Left chassis wall of a pallet shuttle, 120 a year. Positions are u from mid-length, v above the rail.

Wheel housings with 70 mm spigots enter from outside at ±194.5/75 and ±370/75.5, each with M6 screws at ±17.8/±38.1. A wheel brings 4.5 kN, 36 mm outboard.

Inside stand two 15 mm cross members, inner faces at u ±395, each with M8 at v 37, 125, 151 and an 8 mm dowel at 108. Two upright slide rails, 20 x 148, stand at u ±326, with M6 at v 45, 75, 105, 135.

End plates meet it at u ±507: M5 at v 45, 140; 5 mm dowel at 98. Tensioner studs, 10.7 across flats, travel from v 106 to 122 at u -119 and 17.

Outside sit welded roller brackets, 44 wide, at u ±478, v 22 to 32; sensors with M4 at u ±467 and ±497, v 123; and a 3 mm disc for the stop button, welded into a 40 mm hole at 0/57, flush with the outer face. Stay within v 15 to 165.

Nearly everything meets this wall square to its face, so it is one flat 10 mm plate of S355. It is laser-cut, the brackets and the disc are welded on, and only then is it milled and drilled lying flat. The holes in its end edges are drilled from the ends. The thickness gives the housings' M6 screws 10 mm of thread and leaves room for M5 threads in the end edges.

The housing holes are cut at 68 mm and milled to 70, because the spigots carry the wheel loads. Grooves 1 mm deep seat the cross members and slide rails. A member's groove is 16 mm wide, and the member lies against its inner wall. Its dowel sits in a slot that runs along the plate, so the dowel sets only the height.

The tensioner slots are 11 mm wide and hold the studs by their flats, so one spanner sets them from outside. Counterbores sink the corner and rail screws. The lower edge is at 26 mm but drops to 20 at the ends, to back the roller brackets.

The part in CadQuery (millimetres):

```python
"""Left side plate."""

import cadquery as cq
from math import cos, radians, sin

PITCH = {3: 0.5, 4: 0.7, 5: 0.8, 6: 1.0, 8: 1.25, 10: 1.5, 12: 1.75}
CLEAR = {3: 3.4, 4: 4.5, 5: 5.5, 6: 6.6, 8: 9, 10: 11}
SIDES = (1, -1)
PLATE = 10  # thickness
SIDE_END = 507
SIDE_Z = (26, 163)
MEMBER_Y = 395
MEMBER_T = 15
MEMBER_MIDDLE = MEMBER_Y + MEMBER_T / 2
MEMBER_GROOVE = MEMBER_T + 1  # in the side plates; a member lies against its inner wall, and a dowel sets its height
CORNER_SCREW_Z = (37, 125, 151)
CORNER_DOWEL_Z = 108
CORNER_SINK = (15, 4.6)
FRAME_DOWEL = (8, 24)
DOWEL_PLAY = 0.04
DOWEL_FLOAT = 2
END_T = 5
END_SCREW_Z, END_DOWEL_Z, END_DOWEL = (45, 140), 98, (5, 16)
END_THREAD_L = 14
SEAT_DEPTH = 1
SPIGOT_HOLE = 70
HOUSING_PCD, HOUSING_ANGLE = 84, 65  # keeps the screws away from the chassis' cross members
LANE_D = 150
LANE_Y = (194.5, 370)
LANE_Z = LANE_D / 2
FREE_AXLE_RISE = 0.5  # of the outer axles, so that the driven inner wheels keep their grip over a step in the rail
ROLLER_Z = 22
TENSIONER_OFFSET = 68
LANE_TAKE_UP = (106, 122)
TENSIONER_NECK = (14, 10.7, 8)
MODULE = 3
GEAR_TEETH = 34
GEAR_STEP = MODULE * GEAR_TEETH
GEAR_U = [(k - 2.5) * GEAR_STEP for k in range(6)]
LANE_SHAFT_Y = GEAR_U[2]
SLIDE_RAIL = (20, 148, 21)
SLIDE_RAIL_SCREWS = (-45, -15, 15, 45)
SEAT_PLAY = (0.1, 2)  # the second is for the slide rails, which find their place before they are tightened
DECK_SLIDE_Y, DECK_SLIDE_Z, RAIL_SCREW_SINK = 326, 90, (11, 3.5)
DECK_Z = 176
SENSOR_SCREW = 15
SIDE_SENSOR_YZ, SIDE_STOP_Z = (482, 123), 57
BUTTON_SEAT = (40, 3)


def polar(r, angle):
    return r * cos(radians(angle)), r * sin(radians(angle))


def grid(w, h, at=(0, 0)):
    return [(at[0] + a * w / 2, at[1] + b * h / 2) for a in SIDES for b in SIDES]


def both_ways(half):
    """An outline from its half on +x."""
    return half + [(-x, y) for x, y in reversed(half) if x]


def axles(places, z):
    """The inner pair is driven."""
    return [(s * u, z + rise) for s in SIDES for u, rise in zip(places, (0, FREE_AXLE_RISE))]


LANE_AXLES = axles(LANE_Y, LANE_Z)
HOUSING_SCREWS = [p for axle in LANE_AXLES for p in grid(*polar(HOUSING_PCD, HOUSING_ANGLE), at=axle)]
LANE_TENSIONERS = [(LANE_SHAFT_Y + s * TENSIONER_OFFSET, sum(LANE_TAKE_UP) / 2) for s in SIDES]
DECK_RAIL_SCREWS = [(e * DECK_SLIDE_Y, DECK_SLIDE_Z + v) for e in SIDES for v in SLIDE_RAIL_SCREWS]
DECK_RAIL_SEAT = SLIDE_RAIL[0] + SEAT_PLAY[1]
CORNER_SCREWS = [(e * MEMBER_MIDDLE, z) for e in SIDES for z in CORNER_SCREW_Z]
CORNER_DOWELS = [(e * MEMBER_MIDDLE, CORNER_DOWEL_Z) for e in SIDES]
SIDE_SENSOR_SCREWS = [(e * SIDE_SENSOR_YZ[0] + k * SENSOR_SCREW, SIDE_SENSOR_YZ[1]) for e in SIDES for k in SIDES]
END_DOWEL_DEPTH = END_DOWEL[1] - END_T + 3


def end_bores(end, d, depth, heights):
    """Bores into the plate's edge at one end."""
    return (
        cq.Workplane("YZ", origin=(end * SIDE_END, 0, PLATE / 2))
        .pushPoints([(z, 0) for z in heights])
        .circle(d / 2)
        .extrude(-end * depth)
    )


def make_left_side_plate():
    """z = 0 is its outer face."""
    low, top = SIDE_Z
    outline = both_ways([(430, low), (445, ROLLER_Z - 2), (SIDE_END, ROLLER_Z - 2), (SIDE_END, top)])
    dowel_slot = FRAME_DOWEL[0] + DOWEL_PLAY
    plate = (
        cq.Workplane("XY")
        .polyline(outline).close()
        .pushPoints(LANE_AXLES).circle(SPIGOT_HOLE / 2)
        .pushPoints([(0, SIDE_STOP_Z)]).circle(BUTTON_SEAT[0] / 2)
        .pushPoints(LANE_TENSIONERS)
        .slot2D(LANE_TAKE_UP[1] - LANE_TAKE_UP[0] + TENSIONER_NECK[0] + 3.5, CLEAR[10], 90)
        .pushPoints(HOUSING_SCREWS).circle(6 / 2)
        .pushPoints(DECK_RAIL_SCREWS).circle(CLEAR[6] / 2)
        .pushPoints(SIDE_SENSOR_SCREWS).circle(CLEAR[4] / 2)
        .pushPoints(CORNER_SCREWS).circle(CLEAR[8] / 2)
        .pushPoints(CORNER_DOWELS).slot2D(DOWEL_FLOAT + dowel_slot, dowel_slot)
        .extrude(PLATE)
    )

    # Screw heads sink into the outer face
    plate = (
        plate
        .pushPoints(DECK_RAIL_SCREWS).circle(RAIL_SCREW_SINK[0] / 2).cutBlind(RAIL_SCREW_SINK[1])
        .pushPoints(CORNER_SCREWS).circle(CORNER_SINK[0] / 2).cutBlind(CORNER_SINK[1])
    )

    # Shallow seats across the inner face
    for u, width in ((DECK_SLIDE_Y, DECK_RAIL_SEAT), (MEMBER_Y + MEMBER_GROOVE / 2, MEMBER_GROOVE)):
        plate = plate.cut(
            cq.Workplane("XY", origin=(0, 0, PLATE - SEAT_DEPTH))
            .pushPoints([(s * u, DECK_Z / 2) for s in SIDES])
            .rect(width, DECK_Z)
            .extrude(SEAT_DEPTH)
        )

    # Blind threads and dowel holes in the ends
    for e in SIDES:
        plate = (
            plate
            .cut(end_bores(e, 5, END_THREAD_L, END_SCREW_Z))
            .cut(end_bores(e, 5 - PITCH[5], END_THREAD_L + 3 * PITCH[5], END_SCREW_Z))
            .cut(end_bores(e, END_DOWEL[0], END_DOWEL_DEPTH, [END_DOWEL_Z]))
        )
    return plate


result = make_left_side_plate()
```
